On each hand of the toy a movable lower claw closes against a fixed upper one. This is its right half; 120,000 a year. A child sets the claw, and it has to stay there.

Measure from the wrist axis: x to the tail, y up, angles from +x over +y, thickness from the claw's seam.

- It turns 30° on a post 4.55 mm thick at the seam. A rubber ring of 4.5 mm bore and 1 mm cord sits on that post and must be squeezed to give friction.
- The hand round it is a drum of 8 mm radius. Inside there is 2.5 mm each side of the seam. A window in the rim lets the claw out; it is made for a neck 4.2 mm wide that points to 236° when shut.
- The left half has two pins, 1.5 mm thick and 1.3 mm long, at (−11.6, −12.3) and (−3.5, −5.2).

Outside the drum the claw may be as thick as the hand, 7 mm each side. Silver, with blunt tips.

Friction comes from the ring, so the eye is designed round it. Each half holds one side of a groove 6.2 mm across and 1.3 mm wide. Between that and the 4.55 mm post a 1 mm cord has 0.83 mm, so it is squeezed by about 0.17 mm. The eye's own bore is 4.85 mm and turns freely.

- **Eye and neck:** 2.4 mm thick, which leaves 0.1 mm in the hand. The neck is 4.2 mm wide to suit the window.
- **Claw:** it widens to 5.8 mm outside the drum and is hollow with 1.6 mm walls. Its inner side is an arc that clears the drum by 0.25 mm.
- **Pin holes:** 1.6 mm across and only 1.5 mm deep, because one of them lies in the thin neck and must leave 0.9 mm behind it.

The half is injection moulded in ABS and sprayed silver. The pair is glued round the ring before it goes into the hand.

The model, in CadQuery:

```python
"""Lower claw right. The wrist axis is at x = -47, y = 126.7, not at the origin; the seam is z = 0, and the finished half lies below it."""

import math
import cadquery as cq

WALL, EDGE_R, DRAFT, PIN_DRAFT = 1.6, 0.8, 1.0, 0.6
GROOVE = 0.7  # panel lines
PLAY = 0.25
DOWEL_D = 1.6
DOWEL_BOSS_D = 3.6
BEYOND = 40  # a height that is outside every half shell
POST_D = 4.4
CLAW_GROOVE_D = 6.2
CLAW_GROOVE_W = 1.3
WRIST = (-47, 126.7)
HAND_R = 8
CLAW_W = 5.8
LOWER_CLAW = [(-52.6, 122.4, 0.4), (-59, 118.6, 2), (-64.6, 121.4, 0.4), (-64.6, 114, 6), (-59.4, 108.8), (-55.2, 111.6, 3), (-50, 114.4, 2), (-48.8, 119.6, 0.4)]
LOWER_CLAW_FACET, LOWER_CLAW_LINES = [(-57, 119, 5.8), (-57.6, 110, 5.8), (-65, 120, 2)], [[(-59.6, 116.6), (-58.8, 111.4)], [(-57.2, 117.4), (-55.8, 113.4)]]
CLAW_EYE_R, CLAW_EYE_T, CLAW_NECK, CLAW_NECK_W = 4.2, 2.4, 236, 4.2  # eye, its half thickness, the way its neck points, its width
LOWER_CLAW_DOWELS = [(-58.6, 114.4), (-50.5, 121.5)]
CLAW_DOWEL_L = 1.3


def polar(centre, radius, angle):
    return centre[0] + radius * math.cos(math.radians(angle)), centre[1] + radius * math.sin(math.radians(angle))


def slope(angle):
    return math.tan(math.radians(angle))


def corners(shape, z, depth, least=0.0):
    """The corners of a counterclockwise outline at height z, moved in by depth: where each rounding starts, the sharp corner, and where it ends.
    Radii up to least are left off."""
    points = [cq.Vector(c[0], c[1], z) for c in shape]
    ways = [(b - a).normalized() for a, b in zip(points, points[1:] + points[:1])]
    turns = [ways[k - 1].cross(way).z for k, way in enumerate(ways)]
    moved = [p + (ways[k] - ways[k - 1]) * (depth / turns[k]) for k, p in enumerate(points)]
    lengths = [(b - a).Length for a, b in zip(moved, moved[1:] + moved[:1])]
    result = []
    for k, p in enumerate(moved):
        radius, half = shape[k][2] if len(shape[k]) > 2 else EDGE_R, ways[k - 1].getAngle(ways[k]) / 2
        radius = max(radius - math.copysign(1, turns[k]) * depth, min(radius, 0.25)) if radius > least else 0
        reach = min(radius * math.tan(half), 0.48 * lengths[k - 1], 0.48 * lengths[k])
        result.append((p - ways[k - 1] * reach, p, p + ways[k] * reach, half))
    return result


def rounding(a, p, b, half):
    middle = p + (a + b - p * 2).normalized() * ((a - p).Length * math.tan(half / 2))
    return cq.Edge.makeThreePointArc(a, middle, b)


def outline(ring):
    edges = []
    for (a, p, b, half), following in zip(ring, ring[1:] + ring[:1]):
        if a != b:
            edges.append(rounding(a, p, b, half))
        edges.append(cq.Edge.makeLine(b, following[0]))
    return cq.Wire.assembleEdges(edges)


def band(low, high):
    """The faces between two rings of corners."""
    faces = []
    for k, (a, p, b, half) in enumerate(low):
        following = (k + 1) % len(low)
        side = [b, low[following][0], high[following][0], high[k][2]]
        faces.append(cq.Face.makeFromWires(cq.Wire.makePolygon(side, close=True)))
        if a != b:
            centres = [q + (u + v - q * 2).normalized() * ((u - q).Length / math.sin(half)) for u, q, v, _ in (low[k], high[k])]
            if math.hypot(centres[0].x - centres[1].x, centres[0].y - centres[1].y) < 1e-7:
                section = cq.Face.makeFromWires(cq.Wire.makePolygon([a, high[k][0], centres[1], centres[0]], close=True))
                axis = (p - a).cross(b - p).normalized()
                wedge = cq.Solid.revolve(section, 2 * math.degrees(half), centres[0], centres[0] + axis)
                faces.append(cq.Workplane(obj=wedge).faces("%CONE").val())
            else:
                faces.append(cq.Face.makeRuledSurface(rounding(*low[k]), rounding(*high[k])))
    return faces


def pad(shape, high, bevel, wall, facet):
    """The outline raised to high with draft.
    bevel: (across, down) at the top edge; facet: a plane through three points that slices the top; wall gives the room inside it."""
    def ring(z, extra=0.0):
        return corners(shape, z, wall + z * slope(DRAFT) + extra, wall + 0.3 if wall > 0 else 0)

    lean = math.atan2(*bevel)
    foot = ring(0)
    knee = ring(high - bevel[1] - wall * math.tan(lean / 2))
    top = ring(high - wall, max(bevel[0] + wall * (math.tan(math.pi / 4 - lean / 2) - 1), 0))
    caps = [cq.Face.makeFromWires(outline(foot)), cq.Face.makeFromWires(outline(top))]
    solid = cq.Solid.makeSolid(cq.Shell.makeShell([*band(foot, knee), *band(knee, top), *caps]))

    a, b, c = (cq.Vector(*p) for p in facet)
    normal = (b - a).cross(c - a).normalized()
    normal = normal * math.copysign(1, normal.z)
    above = cq.Workplane(cq.Plane(origin=a - normal * wall, normal=normal)).rect(100, 100).extrude(BEYOND)
    return cq.Workplane(obj=solid).cut(above)


def turned(at, profile):
    """A profile of (radius, z) turned about z."""
    return cq.Workplane("XZ", origin=(*at, 0)).polyline(profile).close().revolve(360, (0, 0, 0), (0, 1, 0))


def drum(at, radius, high, bevel=0.5):
    """A round boss with draft and a bevel."""
    shoulder = radius - high * slope(DRAFT)
    return turned(at, [(0, 0), (radius, 0), (shoulder, high - bevel), (shoulder - bevel, high), (0, high)])


def peg(at, d, tip, root):
    """A post, or a core pin, of diameter d at its tip, with draft towards its root."""
    wide = d / 2 + abs(root - tip) * slope(PIN_DRAFT)
    return turned(at, [(0, tip), (d / 2, tip), (wide, root), (0, root)])


def bore(at, d, low, high):
    return cq.Workplane("XY", origin=(*at, low)).circle(d / 2).extrude(high - low)


def countersink(at, d, mouth, way, lead=0.3):
    """The lead-in of a hole whose mouth looks along z (way 1) or against it."""
    return turned(at, [(0, mouth - way * (lead + 0.1)), (d / 2 - 0.1, mouth - way * (lead + 0.1)), (d / 2 + lead + 0.1, mouth + way * 0.1), (0, mouth + way * 0.1)])


def stroke(start, end, width=GROOVE, z=0):
    """The outline of a band along a line."""
    plane = cq.Plane(origin=(*start, z), xDir=(end[0] - start[0], end[1] - start[1], 0), normal=(0, 0, 1))
    return cq.Workplane(plane).rect(math.dist(start, end), width, centered=(False, True))


def lower_claw_form(wall):
    return pad(LOWER_CLAW, CLAW_W, (1.6, 1.8), wall, LOWER_CLAW_FACET)


def lower_claw_half():
    """Its eye holds half the groove of the ring that grips the wrist post."""
    skin = lower_claw_form(0)
    floor = skin.translate((0, 0, -0.4))
    for start, end in LOWER_CLAW_LINES:
        skin = skin.cut(stroke(start, end, z=3).extrude(BEYOND - 3).cut(floor))

    room = (
        lower_claw_form(WALL)
        .cut(peg(WRIST, 2 * (HAND_R + PLAY + WALL), 0, 10))
        .cut(peg(LOWER_CLAW_DOWELS[0], DOWEL_BOSS_D, 0, BEYOND))
    )
    neck = stroke(WRIST, polar(WRIST, HAND_R + 1.2, CLAW_NECK), CLAW_NECK_W).extrude(CLAW_EYE_T, taper=DRAFT)
    return (
        skin.cut(room)
        .cut(peg(WRIST, 2 * (HAND_R + PLAY), -1, 10))
        .union(drum(WRIST, CLAW_EYE_R, CLAW_EYE_T, 0.2))
        .union(neck)
        .cut(bore(WRIST, POST_D + 0.45, 0, BEYOND))
        .cut(bore(WRIST, CLAW_GROOVE_D, 0, CLAW_GROOVE_W / 2))
    )


shell = lower_claw_half()
for at in LOWER_CLAW_DOWELS:
    shell = shell.cut(bore(at, DOWEL_D, -1, CLAW_DOWEL_L + 0.2)).cut(countersink(at, DOWEL_D, 0, -1, 0.2))

result = shell.mirror("XY")
```
